We need the moving core of a small oil-filled solenoid, 3,000 a year. Distances run along its axis from the solenoid's mounting face.

- The pole has a recess with its floor at 13 mm. It is 3.4 mm deep and 10 mm wide at the floor, opening by 5° a side. A 0.3 mm brass washer lies between floor and core.
- The core slides in a steel tube of 13 mm bore, which begins at 25.3 mm; ahead of it the bore is 13.2 mm.
- The coil case returns the flux through a steel end wall from 36.5 to 43.5 mm.
- A 3.514 mm push pin is held 3.5 mm deep in the front.
- A hand override pin waits at 43.5 mm.

The core pulls in by 3.1 mm. When idle it is pushed back by as much, with 0.3 mm to spare. Oil must pass it freely.

Stroke and washer put the front face at 16.4 mm at rest. The override pin, less 3.4 mm for the push back, puts the rear at 40.1 mm, so the core is 23.7 mm long. Pulled in, it still reaches 37.0 mm, just inside the case's end wall. A shorter core would send more of the flux along the tube's thin wall.

The nose tapers by 5° a side, like the recess. Before coating, the radial gap between them is 0.42 mm at rest and closes to about 0.15 mm once the core is seated. The tapered rim starts the pull, and the flat floor holds the core once seated.

It is turned from magnetic free-cutting steel, 11SMnPb30, to 12.88 mm. A baked PTFE coat adds 0.07 mm and leaves 0.05 mm of play in the tube.

Two slots, 2 mm wide, are milled along the whole length so that oil can pass. The pin presses into a 3.5 mm hole.

The model, in CadQuery:

```python
"""Armature. Z runs from its front face, which is 16.4 mm from the solenoid's mounting face at rest, to its rear."""

from math import radians, tan
import cadquery as cq

NOSE_R = 4.88
CONE_H = 3.4
CONE_SLOPE = tan(radians(5))
ARMATURE_D, ARMATURE_L, OIL_SLOT, OIL_AT, PUSH_D, PUSH_IN = 12.88, 23.7, 2, 4.1, 3.5, 3.5  # the armature's PTFE coat adds 0.07


def turned(profile):
    """A solid of revolution about Z from (radius, z) corners."""
    return cq.Workplane("XZ").polyline(profile).close().revolve(360, (0, 0), (0, 1))


def point(d, angle=140):
    """The length of a drill's point."""
    return d / 2 * tan(radians(90 - angle / 2))


def tapped(d, depth, core, core_depth, angle=140):
    return turned([(0, 0), (d / 2, 0), (d / 2, -depth), (core / 2, -depth), (core / 2, -core_depth), (0, -core_depth - point(core, angle))])


body = turned([
    (0, 0),
    (NOSE_R, 0),
    (NOSE_R + CONE_H * CONE_SLOPE, CONE_H),
    (ARMATURE_D / 2, CONE_H),
    (ARMATURE_D / 2, ARMATURE_L),
    (0, ARMATURE_L),
])
push_hole = tapped(PUSH_D, PUSH_IN, PUSH_D - 0.2, PUSH_IN + 1).rotate((0, 0, 0), (1, 0, 0), 180)

# slots let the oil pass
slot_x = OIL_AT + ARMATURE_D / 2
slots = (
    cq.Workplane("XY")
    .pushPoints([(slot_x, 0), (-slot_x, 0)])
    .rect(ARMATURE_D, OIL_SLOT)
    .extrude(ARMATURE_L)
)

result = body.cut(push_hole).cut(slots)
```
